- Chassis of an underwater hull crawler. It is flooded, and water rises through it from belly to pump. Datum: hull plane z = 0, robot's middle; x across, y along.
- Two 10 mm axles at y ±144.5, z 60 need a support at x = 0, fitted from below. Rollers sweep 60 mm radius; the lugs of the tracks round them reach down to z 10.
- Two motors on the x axis at z 118: pilot 30, four M4 on a 42 circle, faces at x ±128.6.
- Brush axis z 30: bristles sweep 30 mm radius to x ±100, and a core of at most 24 mm runs on to x ±126.4. Its countershafts lie at y 31.4, z 74.1 (right) and y -31.4 (left), and need two bearings each. A rubber wall round the core, from x ±100.7 to ±103.7, closes each end of the brush's room.
- A removable panel, 253.4 x 153.4 x 4, closes the bottom at z 12. Two cams on it turn over shelves of 3.2 mm and hold it.
- The cover screws down at x ±182, y ±156, z 154; room inside it is 382 x 350.
- A plate on top, screwed at x ±20, y -93 and 131, pulls up with 230 N at y 38.
- Each side wall also takes these (places for the right; the left is the right turned about z):
  - two posts for the side cover, which holds the axles' ends: 8 mm pilots at y ±59, z 38;
  - an eccentric that carries the brush's axle and tightens its belt: 14 mm seat at y 0.8, z 29.4;
  - a drain valve at y -24, z 45: 4 mm stem, and six 7 mm holes on a 19 circle;
  - three M3 inserts in 4 mm holes: two for the gear guard at y 36.9, z 111.2 and y -5.4, z 80.9, and one to clamp the eccentric at y 15.8, z 29.4.
- Sun, sea water; 200 a year.

One piece must hold two drives, a brush and two axles in line, and still let water through. I mould it in ASA, which stands sun and salt, and cut the critical bores afterwards.

- The body is open at top and bottom, with side walls of 4 mm, end walls of 3 mm and 0.6 degrees of draft. Shelves at z 16 seat the panel.
- An arch of 33 mm inside radius covers the brush and, with the rubber wall at each end, keeps it apart from the flooded room.
- A web near each end of the arch gives the countershaft its inner bearing. Web and wall are reamed in one line, at 14 and 16 mm.
- Drafted walls aren't square to the motors, so their seats are milled flat at x ±128.6.
- A 376 x 344 mm deck with a turned-down rim takes the cover. Thin hanging supports, slotted from below, carry the axles between the roller halves.
- The plate's pull of 230 N is about 67 N at the most loaded screw. Each has a boss 16 mm deep.

CAD program (CadQuery, mm):

```python
"""Tub."""

from math import atan2, cos, degrees, radians, sin, sqrt, tan
import cadquery as cq

SHELL_WALL = 3
LEDGE_Z = 157
LEDGE_SCREW_X, LEDGE_SCREW_Y = 182, 156
TRACK_PITCH = 8.5
STRAIGHT_TEETH = 34
AXLE_Y = STRAIGHT_TEETH * TRACK_PITCH / 2
AXLE_Z = 60
AXLE_D = 10
DRAFT = 0.6
POST_Y = 59
POST_Z = 38
POST_PILOT = 8
TUB_X, TUB_Y, TUB_Z, TUB_CORNER, TUB_BEVEL, SIDE_WALL, TUB_WALL = 131, 80, 12, 11, 1.5, 4, 3  # the belly lies 2 above the tracks' lugs, so that the suction can't ground it
DECK_X, DECK_Y, DECK_Z, DECK_RIM = 188, 172, LEDGE_Z - SHELL_WALL, 6.5
SEAT_Z, SHELF_X, TUNNEL_R, TUNNEL_X, WEB_X, SUPPORT_Z, SUPPORT_T, CORE_GAP_R = 16, 119, 33, 104, 107.3, 46, 2.4, 14.5
SHELF_T, SHELF_EDGE, SHELF_RAMP = 3.2, 1.6, 4.5  # the panel's cams climb this ramp and draw it home
PAD_X, PAD_Y, PAD_Z, PAD_R = 128.6, 32, 84, 8
INSERT_HOLE, INSERT_L = 6.4, 9.5  # for M5 heat-set inserts of 7.1 over the knurl
WALL_INSERT_HOLE = 4
DRAIN_Y = -24
DRAIN_Z = 45
DRAIN_STEM = 4
DRAIN_CIRCLE = 19
DRAIN_HOLE = 7
BRIDGE_SCREWS = [(-20, -93), (20, -93), (-20, 131), (20, 131)]
MOTOR_Z, BRUSH_Z = 118, 30
MODULE = 1.5
GEAR_TEETH = 36
BRUSH_BELT_SPAN, GEAR_SPAN = 54.15, MODULE * GEAR_TEETH  # a belt of 200 mm
COUNTER_Z = BRUSH_Z + (BRUSH_BELT_SPAN**2 - GEAR_SPAN**2 + (MOTOR_Z - BRUSH_Z) ** 2) / (2 * (MOTOR_Z - BRUSH_Z))
COUNTER_Y = sqrt(BRUSH_BELT_SPAN**2 - (COUNTER_Z - BRUSH_Z) ** 2)
LINER_D = 14
WALL_LINER_D = 16
GUARD_BOSS_OUT = 26
ECCENTRIC_THROW = 1
ECCENTRIC_SEAT = 14
ECCENTRIC_ARM = 15
BRUSH_LEAD_IN = 0.8
DRIVE_PILOT = 30
DRIVE_CIRCLE = 42
CLEAR = {2.5: 2.9, 3: 3.4, 4: 4.5, 5: 5.5}


def prism(points, half, plane="XZ", middle=0):
    """A closed profile, extruded by half to each side of middle; a third number at a point is the radius of the arc that leads to it."""
    profile = cq.Workplane(plane).workplane(offset=middle - half).moveTo(*points[0])
    for x, y, *radius in points[1:]:
        profile = profile.radiusArc((x, y), radius[0]) if radius else profile.lineTo(x, y)
    return profile.close().extrude(2 * half)


def rounded_block(x, y, corner, z, height, taper):
    """A drafted block with rounded corners, x and y to each side, that starts at z."""
    profile = cq.Sketch().rect(2 * x, 2 * y).vertices().fillet(corner)
    return cq.Workplane("XY", origin=(0, 0, z)).placeSketch(profile).extrude(height, taper=taper)


def deck_cones(points, low, high, depth):
    """Cones that hang from the deck's top."""
    cone = cq.Solid.makeCone(low, high, depth, cq.Vector(0, 0, DECK_Z - depth))
    return cq.Workplane("XY").pushPoints(points).eachpoint(lambda place: cone.moved(place))


def circle_of(diameter, count, start=0):
    return [(diameter / 2 * cos(radians(start + 360 * k / count)), diameter / 2 * sin(radians(start + 360 * k / count))) for k in range(count)]


def slope(depth):
    return depth * tan(radians(DRAFT))


def turned(body):
    """The same, turned about z to the other side of the robot."""
    return body.rotate((0, 0, 0), (0, 0, 1), 180)


LEDGE_SCREWS = [(x * LEDGE_SCREW_X, y * LEDGE_SCREW_Y) for y in (-1, 1) for x in (-1, 1)]


def tub_side(z):
    """Outer face of the tub's side wall at that height."""
    return TUB_X + slope(z - TUB_Z)


def arch(radius, bottom, half):
    """An arch over the brush's axis, its legs spread by 3 degrees."""
    c, s = cos(radians(3)), sin(radians(3))
    foot = radius / c + (BRUSH_Z - bottom) * s / c
    return prism([(-foot, bottom), (foot, bottom), (radius * c, BRUSH_Z + radius * s), (-radius * c, BRUSH_Z + radius * s, -radius)], half, "YZ")


def wedge(foot_half, bottom, top, middle=0):
    """A drafted slab that stands across x and is foot_half thick to each side at its foot; a negative foot_half makes it hang from its top."""
    low, high = (foot_half, foot_half - slope(top - bottom)) if foot_half > 0 else (-foot_half, -foot_half + slope(top - bottom))
    return prism([(middle - low, bottom), (middle + low, bottom), (middle + high, top), (middle - high, top)], DECK_Y)


def tub_room():
    return rounded_block(TUB_X - SIDE_WALL, TUB_Y - TUB_WALL, TUB_CORNER - TUB_WALL, TUB_Z, DECK_Z - TUB_Z, -DRAFT)


def tunnel(wall, end):
    length = wedge(end, TUB_Z, PAD_Z)
    return arch(TUNNEL_R + wall, SEAT_Z if wall == TUB_WALL else TUB_Z, TUB_X).intersect(length)


def bearing_web(foot=COUNTER_Z - 14):
    """The web on the tunnel's end that carries a countershaft."""
    web = wedge(2, TUB_Z, PAD_Z + 4, WEB_X - 2)
    return prism([(0, BRUSH_Z + TUNNEL_R + 1), (TUNNEL_R + 1, BRUSH_Z + 6), (TUNNEL_R + 1, SEAT_Z), (TUNNEL_R + TUB_WALL + 1.2, SEAT_Z), (COUNTER_Y + 11.5 + (COUNTER_Z + 2 - foot) / 32, foot),
                  (COUNTER_Y + 11.5, COUNTER_Z + 2), (COUNTER_Y - 8, COUNTER_Z + 9, -12)], TUB_X, "YZ").intersect(web)


def tub_half():
    """What the tub has twice, turned about z: a central support, a bearing web, shelves and ribs."""
    under, r = DECK_Z - TUB_WALL + 1, AXLE_D / 2 + 0.05
    thin, web = wedge(-SUPPORT_T / 2, SUPPORT_Z, under), bearing_web()
    shelf = [(SHELF_X, SEAT_Z), (TUB_X - 2, SEAT_Z), (TUB_X - 2, SEAT_Z + SHELF_T), (SHELF_X + SHELF_RAMP, SEAT_Z + SHELF_T), (SHELF_X, SEAT_Z + SHELF_EDGE)]
    support = prism([(TUB_Y - 1, SUPPORT_Z), (AXLE_Y - r - 1, SUPPORT_Z), (AXLE_Y - r, AXLE_Z), (AXLE_Y, AXLE_Z + r, r), (AXLE_Y + r, AXLE_Z, r), (AXLE_Y + r + 1, SUPPORT_Z), (AXLE_Y + 10, SUPPORT_Z), (AXLE_Y + 18, SUPPORT_Z + 8, -8.5),
                     (DECK_Y - 2, under), (TUB_Y, under)], 5, "YZ").intersect(thin)
    part = support.union(web)
    for side in (1, -1):
        part = part.union(prism(shelf, (TUB_Y - TUNNEL_R) / 2 - 3, "XZ", side * (TUNNEL_R + TUB_Y) / 2))
        part = part.union(
            cq.Workplane("XY", origin=(0, 0, SEAT_Z))
            .center((TUNNEL_X + TUB_X) / 2 - 0.5, side * (TUNNEL_R + 2))
            .rect(TUB_X - TUNNEL_X - 3, 3)
            .extrude(18, taper=DRAFT)
        )
        part = part.union(
            cq.Workplane("XY", origin=(0, 0, under))
            .center((TUB_X + DECK_X) / 2 - 1.5, side * (TUB_Y - TUB_CORNER))
            .rect(DECK_X - TUB_X, 2.4)
            .extrude(-12, taper=DRAFT)
        )
        part = part.union(
            cq.Workplane("XY", origin=(0, 0, under))
            .center(TUB_X - TUB_CORNER, side * ((TUB_Y + DECK_Y) / 2 - 1))
            .rect(2.4, DECK_Y - TUB_Y - 1)
            .extrude(-12, taper=DRAFT)
        )
    return part


def make_tub_moulding():
    room, half, hood, hollow = tub_room(), tub_half(), tunnel(TUB_WALL, WEB_X), tunnel(0, TUNNEL_X)
    deck = rounded_block(DECK_X, DECK_Y, 12, DECK_Z, -DECK_RIM, 1)
    deck = deck.cut(rounded_block(DECK_X - TUB_WALL, DECK_Y - TUB_WALL, 9, DECK_Z - TUB_WALL, -DECK_RIM, -1))
    tub = rounded_block(TUB_X, TUB_Y, TUB_CORNER, TUB_Z, DECK_Z - TUB_Z, -DRAFT).faces("<Z").edges().chamfer(TUB_BEVEL)
    return (
        deck.union(tub)
        .cut(room)
        .union(hood)
        .union(half)
        .union(turned(half))
        .cut(hollow)
        .cut(arch(CORE_GAP_R, TUB_Z, WEB_X + 1))
        .union(deck_cones(LEDGE_SCREWS, 5.65, 5.9, INSERT_L + 5.5))
        .cut(deck_cones(LEDGE_SCREWS, INSERT_HOLE / 2 - 0.1, INSERT_HOLE / 2 + 0.01, INSERT_L + 3))
        .union(deck_cones(BRIDGE_SCREWS, 4.2, 4.5, 16))
        .cut(deck_cones(BRIDGE_SCREWS, 1.6, 1.75, 14))
    )


DRIVE_SCREWS = [(y, MOTOR_Z + z) for y, z in circle_of(DRIVE_CIRCLE, 4, 45)]
GUARD_SCREWS = [(COUNTER_Y / 2 + side * GUARD_BOSS_OUT * (MOTOR_Z - COUNTER_Z) / GEAR_SPAN, (MOTOR_Z + COUNTER_Z) / 2 + side * GUARD_BOSS_OUT * COUNTER_Y / GEAR_SPAN) for side in (1, -1)]
BRUSH_BELT_TURN = degrees(atan2(BRUSH_Z - COUNTER_Z, -COUNTER_Y))
THROW_Y, THROW_Z = circle_of(2 * ECCENTRIC_THROW, 1, BRUSH_BELT_TURN - 90)[0]
ECCENTRIC_Y, ECCENTRIC_Z = -THROW_Y, BRUSH_Z - THROW_Z
WALL_INSERTS = [*GUARD_SCREWS, (ECCENTRIC_Y + ECCENTRIC_ARM, ECCENTRIC_Z)]
TUB_HOLES = [(0, MOTOR_Z, DRIVE_PILOT), (DRAIN_Y, DRAIN_Z, DRAIN_STEM)] + [(DRAIN_Y + y, DRAIN_Z + z, DRAIN_HOLE) for y, z in circle_of(DRAIN_CIRCLE, 6)]
TUB_HOLES += [(*hole, CLEAR[4]) for hole in DRIVE_SCREWS] + [(*hole, WALL_INSERT_HOLE) for hole in WALL_INSERTS]
TUB_BORES = [(LINER_D, TUB_X - WEB_X + 10), (WALL_LINER_D, 10)]  # diameter, depth; reamed in line through wall and web for a countershaft
TUB_SEATS = [(ECCENTRIC_Y, ECCENTRIC_Z, ECCENTRIC_SEAT), (-POST_Y, POST_Z, POST_PILOT), (POST_Y, POST_Z, POST_PILOT)]  # with a lead-in from outside

moulding = make_tub_moulding()
pads = (
    cq.Workplane("XY", origin=(0, 0, PAD_Z))
    .pushPoints([(PAD_R - PAD_X, 0), (PAD_X - PAD_R, 0)])
    .slot2D(2 * PAD_Y + 2 * PAD_R, 2 * PAD_R, 90)
    .extrude(DECK_Z - PAD_Z)
)
part = moulding.cut(pads)  # milled flat for the motors

drills = cq.Workplane("XY")
for y, z, d, depth in [(COUNTER_Y, COUNTER_Z, *bore) for bore in TUB_BORES] + [(*hole, 10) for hole in TUB_HOLES]:
    drills = drills.union(cq.Workplane("YZ", origin=(TUB_X + 4, y, z)).circle(d / 2).extrude(-depth))
for y, z, d in TUB_SEATS:
    drills = drills.union(
        cq.Workplane("XY", origin=(tub_side(z), y, z))
        .polyline([(-SIDE_WALL - 1, 0), (-SIDE_WALL - 1, d / 2), (-BRUSH_LEAD_IN, d / 2), (0, d / 2 + BRUSH_LEAD_IN), (SIDE_WALL, d / 2 + BRUSH_LEAD_IN), (SIDE_WALL, 0)])
        .close()
        .revolve(360, (0, 0, 0), (1, 0, 0))
    )

result = part.cut(drills).cut(turned(drills))
```
